An electronics box has to be fixed on top of a round steel tube, 38 mm across, and this part joins the two inside an opening in the box's floor 64 mm long and 19 mm wide, with 1.6 mm corners. Lengths run from the front end of that opening and heights from the tube's axis: M3 x 8 screws go down into the tube's 4 mm wall at 22 and 42 mm, the rear one reaching about 1.4 mm through it to key a ring inside; M3 posts for a circuit board stand at 15.5 and 54.5 mm, at height 28.4 mm; M3 screws come through the box's sides at 3.5 and 60.5 mm, at height 24.5 mm. Coil leads rise through a 12 x 5 mm slot in the tube, centred at 32 mm, and a 5.9 x 2.9 mm sensor is held at 8.5 mm; the load is only box and cable, and the yearly need is 800.

The block fills the opening with 0.1 mm to spare all round: 63.8 x 18.8 mm. Its underside is hollowed to the tube's 19 mm radius, so two screws hold it without rocking. The flat top at 28.4 mm carries the posts.

Both tube screws are the same M3 x 8, and the depth of the counterbore decides how far each reaches. At 4.6 mm deep, the front screw's tip stays inside the tube's wall. At 6.8 mm, the rear one passes it by 1.4 mm and keys the ring. The thinner floor under that head is still 2.6 mm.

A 12 x 5 mm slot passes the leads and a 6 x 3 mm slot holds the sensor. The post and side threads are drilled right through, which makes tapping easy.

It is milled from aluminium bar in three set-ups, from above, from below and from one side. The load is small, and the solid block gives the side screws far more thread than the box's wall could.

CAD program (FreeCAD, mm):

```python
"""Box saddle.

X = 0 is the block's front end, 0.1 mm behind the front end of the box's opening; Z = 0 lies 15 mm above the tube's axis.
The constants give places along the tube from a face 30 mm ahead of the opening, and heights from the tube's axis.
"""

import FreeCAD as App
import Part
from FreeCAD import Vector

M3 = 3
M3_CLEAR = 3.4
TUBE_D = 38
PICKUP_AT = 38.5
PICKUP_SLOT = (6, 3)
LEAD_SLOT, LEAD_SLOT_AT = (12, 5), 62
BOX_FRONT = 28
BOX_WIDTH = 23
BOX_TOP = 53
BOX_WALL = 2
BOX_FOOT = 15
OVERHANG_FRONT = 96
BOX_WINDOW_R = 1.6
SIDE_SCREWS = (33.5, 90.5)
SIDE_SCREW_HEIGHT = 24.5
LID = 1
LID_SCREWS = (45.5, 84.5)
BOARD = 1.6
LOW_POST = 8
HIGH_POST = 14
SADDLE_TOP = BOX_TOP - LID - HIGH_POST - BOARD - LOW_POST
SADDLE_PLAY, SADDLE_COUNTERBORE = 0.1, 6
SADDLE_SCREWS = {52: 4.6, 72: 6.8}
SADDLE_FRONT, SADDLE_WIDTH = BOX_FRONT + BOX_WALL + SADDLE_PLAY, BOX_WIDTH - 2 * (BOX_WALL + SADDLE_PLAY)
SADDLE_LENGTH = OVERHANG_FRONT - BOX_WALL - SADDLE_PLAY - SADDLE_FRONT


def slot(x, length, width, height):
    r = width / 2
    a = length / 2 - r
    outline = Part.Wire([
        Part.LineSegment(Vector(x - a, -r, 0), Vector(x + a, -r, 0)).toShape(),
        Part.Arc(Vector(x + a, -r, 0), Vector(x + a + r, 0, 0), Vector(x + a, r, 0)).toShape(),
        Part.LineSegment(Vector(x + a, r, 0), Vector(x - a, r, 0)).toShape(),
        Part.Arc(Vector(x - a, r, 0), Vector(x - a - r, 0, 0), Vector(x - a, -r, 0)).toShape(),
    ])
    return Part.Face(outline).extrude(Vector(0, 0, height))


height = SADDLE_TOP - BOX_FOOT
saddle = Part.makeBox(SADDLE_LENGTH, SADDLE_WIDTH, height, Vector(0, -SADDLE_WIDTH / 2, 0))
upright = [e for e in saddle.Edges if e.BoundBox.ZLength > height / 2]
saddle = saddle.makeFillet(BOX_WINDOW_R, upright)

cuts = [
    Part.makeCylinder(TUBE_D / 2, SADDLE_LENGTH + 2, Vector(-1, 0, -BOX_FOOT), Vector(1, 0, 0)),
    slot(LEAD_SLOT_AT - SADDLE_FRONT, *LEAD_SLOT, height),
    slot(PICKUP_AT - SADDLE_FRONT, *PICKUP_SLOT, height),
]
for z in LID_SCREWS:
    cuts.append(Part.makeCylinder(M3 / 2, height, Vector(z - SADDLE_FRONT, 0, 0)))
for z, depth in SADDLE_SCREWS.items():
    cuts.append(Part.makeCylinder(M3_CLEAR / 2, height, Vector(z - SADDLE_FRONT, 0, 0)))
    cuts.append(Part.makeCylinder(SADDLE_COUNTERBORE / 2, depth, Vector(z - SADDLE_FRONT, 0, height - depth)))
for z in SIDE_SCREWS:
    start = Vector(z - SADDLE_FRONT, -SADDLE_WIDTH / 2 - 1, SIDE_SCREW_HEIGHT - BOX_FOOT)
    cuts.append(Part.makeCylinder(M3 / 2, SADDLE_WIDTH + 2, start, Vector(0, 1, 0)))

for tool in cuts:
    saddle = saddle.cut(tool)

result = saddle.removeSplitter()
Part.show(result)
```
